- Four of these hold two plates of a drone's camera cage apart, at the corners of a 40 x 106 mm rectangle.
- The plates' facing sides are 61 mm apart. Each has a 2.9 mm hole at every post, for an M2.5 x 6 button screw with a 4.7 mm head. One plate is 1 mm thick, the other 1.5 mm.
- Camera, range finder and lower plate hang from the posts, about 0.35 kg in all. Take a 5 g jolt sideways: 17 N, or 4.3 N per post.
- The camera floats on rubber between the posts and needs 3 mm of free movement, so they should be slim.
- It must be possible to hold a post still while its screws are tightened.
- Outdoor use; 600 a year.

A hexagon bar answers the last two wishes at once: it is slim, and a spanner holds it. I saw it from 6061 aluminium, 5 mm across flats, then face both ends to 61 mm and tap them M2.5.

Five millimetres suits the screw. It is just wider than the 4.7 mm head, and leaves 1.25 mm of metal outside the thread. A 4 mm bar would leave 0.75 mm.

Under the jolt each post bends like a beam held at both ends: 4.3 N x 61 / 2 = 131 N mm, about 11 MPa at the tapped end. Strength is no worry.

The threads are 7 mm deep. The screws reach in 5 mm at the thinner plate and 4.5 mm at the other, so they never bottom. Both ends are alike, and a post can't go in the wrong way up.

The model, in OpenSCAD:

```openscad
// Cage post.

$fn = 96;

PITCH = 0.45;  // M2.5
CAGE_T = 1;
TOP_PLATE_Z = 135;
FIXED_Z = 73;
POST_AF = 5;
POST_TAP_H = 7;
POST_L = TOP_PLATE_Z - FIXED_Z - CAGE_T;
eps = 0.01;

module bore(d, depth) {
    translate([0, 0, -depth])
        cylinder(d = d, h = depth + eps);
}

module tapped(d, pitch, depth) {
    bore(d, depth);
    bore(d - pitch, depth + 3 * pitch);
}

module hexagon(across_flats) {
    circle(d = across_flats / cos(30), $fn = 6);
}

module cage_post() {
    difference() {
        linear_extrude(POST_L)
            hexagon(POST_AF);
        translate([0, 0, POST_L])
            tapped(2.5, PITCH, POST_TAP_H);
        rotate([180, 0, 0])
            tapped(2.5, PITCH, POST_TAP_H);
    }
}

cage_post();
```
